The lid closes a toy's battery pack for good, so that no child can reach the soft cell inside. Millimetres: x from the centre line, y from the tray's front face, z from the tray's rim, up positive.

- Tray: ABS, 20.1 wide and 43.1 long, front corners cut by 1.0, walls 1.1.
- The pack slides into a bay whose ceiling is at z 1.15.
- Front wall: an open slot about 4.6 wide at x 5.8 holds a plug, whose top is at z −4.0. The slot above it must be closed and the plug kept down.
- Cell: ends at y 37.5, top at z −0.6; it may swell up to the rim.
- Catch in the tray's floor: behind the cell, from y 37.7 to 38.6, its top is at z −7.9. A finger lifts it by 0.95 to free the pack. It must be stopped before 1.3, or it could press on the cell.
- 200,000 a year.

Only 1.15 mm lies between the rim and the bay's ceiling, so the lid is a flat plate 1.0 mm thick with the tray's own outline. Anything else has to hang inside. It is injection moulded in ABS like the tray, because the two are welded: a weld leaves no hook or screw for a child to open, and takes hardly any height. Flat on flat, the plate would weld weakly and unevenly. So a ridge 0.3 mm high and 0.4 mm wide at the foot runs under it, along the middle of the tray's walls and broken only at the finger. Melted and spread over the 1.1 mm walls, it becomes a film 0.06 mm thick, which leaves 0.09 mm under the bay's ceiling. A wider ridge would take more of that.

Three more things hang from the plate. A finger 4.4 mm wide fills the slot in the front wall down to 0.06 mm above the plug's top, so it shuts the gap and keeps the plug in its seat. A web 6 mm wide reaches down behind the cell, to z −6.64 once the lid is welded, and stops the catch after 1.26 mm, enough to free the pack and still short of 1.3. Four short lips, 0.7 mm deep, find the tray's walls before welding; while the ridge still stands on the rim, they reach 0.4 mm in.

The underside stays flat over the cell and leaves it the 0.6 mm to swell. The front edge has a small chamfer that helps the pack into the bay.

CAD program (CadQuery, mm):

```python
"""Battery lid. It is welded on the tray's rim; the ridge that melts is drawn as moulded. In this program the tray's front face lies at y = -15.3 and its rim at z = 13.55."""

import math

import cadquery as cq

WALL, RIB = 1.0, 1.3
FLANK = 1.1
DRAFT = 1.0
FINE_DRAFT = 0.6  # bores, ribs and hooks
LEAD_IN = 0.3
GAP = 0.1  # between mouldings that only lie against each other
BELLY_Z = 4.5
SEAM_LOW = 14.7
TAIL_Y = 27.8
CATCH_W = 8.0
TRAY_HALF, TRAY_Y, TRAY_CORNER = 10.05, -15.3, 1.0  # at the rim: half width, front, chamfer of the front corners
TRAY_Z, TRAY_PLAY = BELLY_Z + WALL + 0.05, 0.15  # play: beside and above it
TRAY_FLOOR, TRAY_RIM = TRAY_Z + WALL, SEAM_LOW - TRAY_PLAY - WALL
LATCH_STOP = 1.3
RIDGE_H, RIDGE_W, RIDGE_TIP, RIDGE_DRAFT = 0.3, 0.4, 0.05, 30  # the ridge that melts: height, width at foot and tip, slope of its sides
CELL_L = 34.5
CELL_Y = -12.3
CELL_PLAY = 0.3
PLUG_X = 5.8
PLUG_W = 5.2
PLUG_H = 3.0
PLUG_Z = TRAY_FLOOR + PLUG_H / 2
GROOVE_DEPTH = 0.4


def drafted(points, z0, z1, draft=DRAFT):
    """The outline, true to size at z0, drawn to z1 and narrowing on the way."""
    solid = cq.Workplane("XY").polyline(points).close().extrude(abs(z1 - z0), taper=draft)
    if z1 < z0:
        solid = solid.mirror("XY")
    return solid.translate((0, 0, z0))


def slab(x, y, z, draft=0):
    """A block between pairs of coordinates; with draft it narrows from the first z to the second."""
    (x0, x1), (y0, y1) = sorted(x), sorted(y)
    return drafted([(x0, y0), (x1, y0), (x1, y1), (x0, y1)], *z, draft)


def about(middle, width):
    return middle - width / 2, middle + width / 2


def tray_plan(inset=0.0):
    """The pack from above, at the tray's rim; the chamfered front corners find the bay."""
    shift = inset * math.tan(math.radians(22.5))  # of the chamfer's ends, along the walls
    side = [
        (TRAY_HALF - TRAY_CORNER - shift, TRAY_Y + inset),
        (TRAY_HALF - inset, TRAY_Y + TRAY_CORNER + shift),
        (TRAY_HALF - inset, TAIL_Y - inset),
    ]
    return side + [(-x, y) for x, y in reversed(side)]


rim, rear, edge = TRAY_RIM, CELL_Y + CELL_L + CELL_PLAY, TRAY_HALF - FLANK - GAP / 2
lid = drafted(tray_plan(), rim, rim + WALL).faces(">Z").edges("<Y").chamfer(LEAD_IN)

# A finger that shuts the plug's slot, and a web behind the cell that stops the catch
lid = lid.union(
    slab(about(PLUG_X, PLUG_W - 2 * GROOVE_DEPTH), (TRAY_Y + GAP / 2, TRAY_Y + RIB), (rim, PLUG_Z + PLUG_H / 2), FINE_DRAFT)
)
lid = lid.union(slab(about(0, CATCH_W - 2), (rear, rear + RIB), (rim, TRAY_Z + LATCH_STOP), FINE_DRAFT))

# A ridge along the middle of the tray's walls, which melts into their rim; the finger breaks it
foot, tip = (FLANK - RIDGE_W) / 2, (FLANK + RIDGE_TIP) / 2
ridge = drafted(tray_plan(foot), rim, rim - RIDGE_H, RIDGE_DRAFT).cut(
    drafted(tray_plan(tip), rim - RIDGE_H, rim, RIDGE_DRAFT)
)
lid = lid.union(ridge)

# Lips that find the tray
for y in (TRAY_Y + 3, TAIL_Y - FLANK - 1.1):
    lip = slab((edge - RIB, edge), about(y, 2 - GAP), (rim, rim - 0.7), 10)
    lid = lid.union(lip).union(lip.mirror("YZ"))

result = lid
```
